Road wheel for a tracked greenhouse robot; six carry it, so 600 a year.

The track's length calls for a tread diameter of 164. Two rows of guide lugs on the track, 40 apart and 28 high, pass on either side of the rim. Measured from the wheel's middle plane, a fixed axle has a collar from 10 inboard to 10 outboard, 26 in diameter. A ball bearing, 47 outside and 14 wide, sits against each end of the collar, and outside each bearing goes a shaft seal, 47 by 7. The beam's flanks leave 107 for everything on the axle.

The robot weighs 235 kg with soil on it. On a ridge one wheel may carry half of that, and twice as much in a shock: 2.3 kN. It runs in wet soil.

I cast it in iron. The shape is a rim, a thin web and a long hub, and turning that from solid would waste most of the metal; at 600 a year a pattern is worth having.

The rim is 36 mm wide, which leaves 2 mm to each row of lugs. It is 10 mm thick. The web is 7 mm, with six cast holes of 24 mm. The mould parts at the middle plane, with 2° of draft both ways, and a core forms the hub's bore.

The hub is 64 mm long, so each side takes its bearing and seal with 1 mm to spare. Between the bearings a shoulder 20 mm long and 40 mm in bore matches the axle's collar. The outer rings turn under a load of fixed direction and would creep, so their seats are bored 0.02 mm under size. One end of the hub has a turned land, 62 mm across, for the chuck.

CAD program (CadQuery, mm):

```python
"""Wheel. A bearing and then a seal are pressed in from each side."""

import math
import cadquery as cq

WHEEL_D, WHEEL_RIM, WHEEL_HOLE, WHEEL_HOLE_R, WHEEL_HOLES = 164, 10, 24, 51, 6
WHEEL_WIDTH, WHEEL_WEB, WHEEL_HUB, WHEEL_HUB_LENGTH, WHEEL_GRIP, WHEEL_SHOULDER = 36, 7, 62, 64, 11, 40
WHEEL_SEAT_TIGHT = 0.02
WHEEL_BEARING = (20, 47, 14)
AXLE_COLLAR_HALF = 10


def turned(*points):
    """A turned piece, from (radius, z) round its half section."""
    return cq.Workplane("XZ").polyline(points).close().revolve(360, (0, 0, 0), (0, 1, 0))


def wheel_section():
    """Half section of the cast wheel, with 2 degrees of draft from its middle plane."""
    rim, hub, web, lean = WHEEL_D / 2 - WHEEL_RIM, WHEEL_HUB / 2 + 2, WHEEL_WEB / 2, math.tan(math.radians(2))
    end, side = WHEEL_HUB_LENGTH / 2, WHEEL_WIDTH / 2
    upper = [(0, end), (hub, end), (hub + lean * (end - web), web), (rim - lean * (side - web), web), (rim, side), (WHEEL_D / 2, side)]
    section = cq.Sketch().polygon([*upper, *[(r, -z) for r, z in upper[::-1]], upper[0]])
    for (r, z), radius in zip(upper[2:5], (3, 3, 2)):
        for height in (z, -z):
            section = section.reset().vertices(cq.selectors.NearestToPointSelector((r, height, 0))).fillet(radius)
    return section.reset()


def wheel_holes():
    """The cast holes in the web, drafted both ways."""
    cone = cq.Solid.makeCone(WHEEL_HOLE / 2, WHEEL_HOLE / 2 + 0.3, WHEEL_WEB)
    return (
        cq.Workplane("XY")
        .polarArray(WHEEL_HOLE_R, 0, 360, WHEEL_HOLES)
        .eachpoint(lambda loc: cone.moved(loc), combine=True)
        .mirror("XY", union=True)
    )


end, r = WHEEL_HUB_LENGTH / 2, (WHEEL_BEARING[1] - WHEEL_SEAT_TIGHT) / 2
bore = [(WHEEL_SHOULDER / 2, AXLE_COLLAR_HALF), (r, AXLE_COLLAR_HALF), (r, end - 1), (r + 1, end), (0, end)]
wheel = (
    cq.Workplane("XZ")
    .placeSketch(wheel_section())
    .revolve(360, (0, 0, 0), (0, 1, 0))
    .cut(wheel_holes())
    .cut(turned(*bore, *[(x, -z) for x, z in bore[::-1]]))
    .cut(turned((WHEEL_HUB / 2, -end), (WHEEL_HUB / 2 + 4, -end), (WHEEL_HUB / 2 + 4, WHEEL_GRIP - end), (WHEEL_HUB / 2, WHEEL_GRIP - end)))  # turned land for the chuck
)

result = wheel
```
